When a robot's cabinet door unlocks, a sprung pin pushes it ajar, and a magnetic switch reports when it is shut. One piece holds both.

Datum: the lock plate's front face on the pin's axis; y points at the door, z up; mm.

- Lock plate: M3 threads at z -15 and 29.
- Pin: 7.8 across, 30 long, with a collar 10 across and 2 thick at its rear end. With the door shut its nose is at y 31. It must stop 10 further out.
- Spring: inside the pin, resting on the plate, 8 N.
- Switch: 6 across, 18 long, axis at z 16, front end at y 27. Its lead leaves to the right, seen from the door.
- Room: y up to 26, where the bay's lining begins (seen from the door, its edge is 6 to the left of the pin's axis, so pin and switch pass beside it); z down to -21, where a guard begins.
- Dry, indoors.
- 200 a year.

The pin's collar can do the stopping, so the housing needs only a stepped hole. From the back, a 10.6 mm bore runs 13 mm deep to a shoulder. With the door shut the collar's front face is at y 3, so it meets the shoulder after exactly 10 mm.

Ahead of the shoulder an 8.2 mm hole guides the pin over 12 mm. The lock plate closes the back and takes the spring, so no cap is needed.

The switch slides into a 6.2 mm hole from the front, and a 4 mm cross hole lets its lead out to the right. The hole runs 6 mm deeper than the switch, to give the lead room to turn, so the switch is glued in with its front end 2 mm proud of the body. Crossing holes and a stepped bore would take several settings to machine. Printed in PA12 powder they cost nothing extra, and nylon runs quietly against the pin.

The body is 16 mm wide and 25 deep, 1 mm short of the lining. A flange 5.5 mm thick and 54 long takes the two screws and ends 1 mm above the guard.

CAD program (build123d, mm):

```python
"""Ejector housing, in the robot's coordinates: the brief's datum lies at (153, -128, 835), the door is toward -y, and right is +x."""

from build123d import *

FRONT = (0, -1, 0)
BACK = (0, 1, 0)
RIGHT = (1, 0, 0)
ON_BASE = (Align.CENTER, Align.CENTER, Align.MIN)
CLEARANCE = {3: 3.4, 4: 4.5, 5: 5.5, 6: 6.6, 8: 9, 10: 10.5}
POST = 20
POST_Y = (-115, 130)
MOUTH = -155
PANEL_Y = -161
PANEL_T = 2
LOCK_PLATE_T = 3
LOCK_PLATE_Y = POST_Y[0] - POST / 2 - LOCK_PLATE_T
EJECT_X, EJECT_Z, EJECT_STROKE, REED_Z = 153, 835, 10, 851
EJECT_SCREWS, EJECT_FLANGE = [(EJECT_X, 820), (EJECT_X, 864)], 5.5


def facing(at, way):
    """A place at a point, with its z along way."""
    return Location(Plane(at, x_dir=(0, 1, 0) if abs(way[0]) > 0.9 else Vector(1, 0, 0) - Vector(way) * way[0], z_dir=way))


def block(x, y, z, mode=Mode.ADD):
    """A box between pairs of limits."""
    with Locations((sum(x) / 2, sum(y) / 2, sum(z) / 2)):
        Box(abs(x[1] - x[0]), abs(y[1] - y[0]), abs(z[1] - z[0]), mode=mode)


def boss(points, way, d, length, mode=Mode.ADD):
    with Locations(*[facing(p, way) for p in points]):
        Cylinder(d / 2, length, align=ON_BASE, mode=mode)


def bore(points, way, d, depth):
    boss(points, way, d, depth, Mode.SUBTRACT)


def at_y(points, y):
    return [(x, y, z) for x, z in points]


EJECTOR = (8, 30, 10, 2, 6, 25)  # diameter, length, collar and its thickness, bore and its depth

d, length, collar, collar_t, _, _ = EJECTOR
seat, shoulder = LOCK_PLATE_Y, PANEL_Y + PANEL_T + length - collar_t - EJECT_STROKE
with BuildPart() as housing:
    block((EJECT_X - 8, EJECT_X + 8), (seat, MOUTH + 2), (EJECT_Z - 9, REED_Z + 7))
    block((EJECT_X - 8, EJECT_X + 8), (seat, seat - EJECT_FLANGE), (EJECT_SCREWS[0][1] - 5, EJECT_SCREWS[1][1] + 5))
    bore([(EJECT_X, seat, EJECT_Z)], FRONT, collar + 0.6, seat - shoulder)
    bore([(EJECT_X, seat, EJECT_Z)], FRONT, d + 0.2, 30)
    bore([(EJECT_X, MOUTH, REED_Z)], BACK, 6.2, 24)  # reed switch
    bore([(EJECT_X, seat - 6, REED_Z)], RIGHT, 4, 10)  # its lead
    bore(at_y(EJECT_SCREWS, seat), FRONT, CLEARANCE[3], EJECT_FLANGE)

result = housing.part
```
